2,000 a year of a small adjusting part for a motor's rear bearing.

The bearing's outer ring is 24 mm outside and 16.4 mm inside. Its rear face lies 3.6 mm inside the motor's rear face. The die-cast aluminium cap behind it has an M25 x 0.75 thread, 4.1 mm deep from the rear face. On the bearing lies a wave washer, 23.6 by 20.4 mm and 0.4 mm thick.

Your part must close the washer flat, whatever the motor's length tolerance, then be set back to leave 0.05 mm of end float and stay there. This is done from behind, with the motor already screwed together. It may not stand out of the rear face.

In one direction of grip the rotor pushes 340 N back through bearing and washer. The rotor's 12 mm sleeve and the bearing's inner ring, 15.8 mm outside, turn level with the bearing's face and must not rub. Leave the axis open over the 6.35 mm screw.

Setting a float of 0.05 mm by hand calls for a fine thread. On M25 x 0.75 it is a turn of 360 × 0.05 / 0.75 = 24°, which a fitter can see.

With the washer flat and the float added, 3.15 mm is left to the rear face in a motor of nominal length. A ring 3.1 mm thick would have only 0.05 mm to spare, and where the motor's tolerances bring the rear face 0.2 mm nearer the bearing, it would stand out by 0.15 mm. So the ring is 2.5 mm thick, which leaves 0.65 mm for them. Its front face bears only outside a recess 20 mm in diameter and 0.5 mm deep. That backs the whole washer and keeps the ring 0.9 mm from the turning parts even when the float is taken up. The centre is open at 12 mm.

Four 2 mm holes on an 8 mm radius take a pin spanner from behind. They lie inside the recess, so they don't break the bearing face.

About 1.7 mm of thread carries the 340 N, roughly 5 MPa in shear, which is little for brass or the cap. I turn it from brass bar, which threads cleanly and doesn't gall in the aluminium cap. Adhesive in the thread holds the setting.

CAD program (OpenSCAD, mm):

```openscad
// Preload ring. z = 0 is its front face, toward the washer; z runs rearward, out of the motor.

$fn = 96;

eps = 0.01;

LEAD_IN = 0.3;
RING_THREAD = 25;
// thin enough to stay below the rear face of a short motor
RING_T = 2.5;
RING_BORE = 12;
RING_CHAMFER = 0.5;
// outside it, the ring's face backs the whole washer and the bearing's outer ring
RING_RECESS_D = 20;
RING_RECESS = 0.5;
RING_HOLES = 4;
RING_HOLE_D = 2;
RING_HOLE_R = 8;

r = RING_THREAD / 2;

module ring() {
    difference() {
        rotate_extrude()
            polygon([
                [RING_RECESS_D / 2, 0],
                [r - RING_CHAMFER, 0],
                [r, RING_CHAMFER],
                [r, RING_T - LEAD_IN],
                [r - LEAD_IN, RING_T],
                [RING_BORE / 2, RING_T],
                [RING_BORE / 2, RING_RECESS],
                [RING_RECESS_D / 2, RING_RECESS]
            ]);

        // for a pin spanner
        for (i = [0 : RING_HOLES - 1])
            rotate([0, 0, i * 360 / RING_HOLES])
                translate([RING_HOLE_R, 0, -eps])
                    cylinder(d = RING_HOLE_D, h = RING_T + 2 * eps);
    }
}

ring();
```
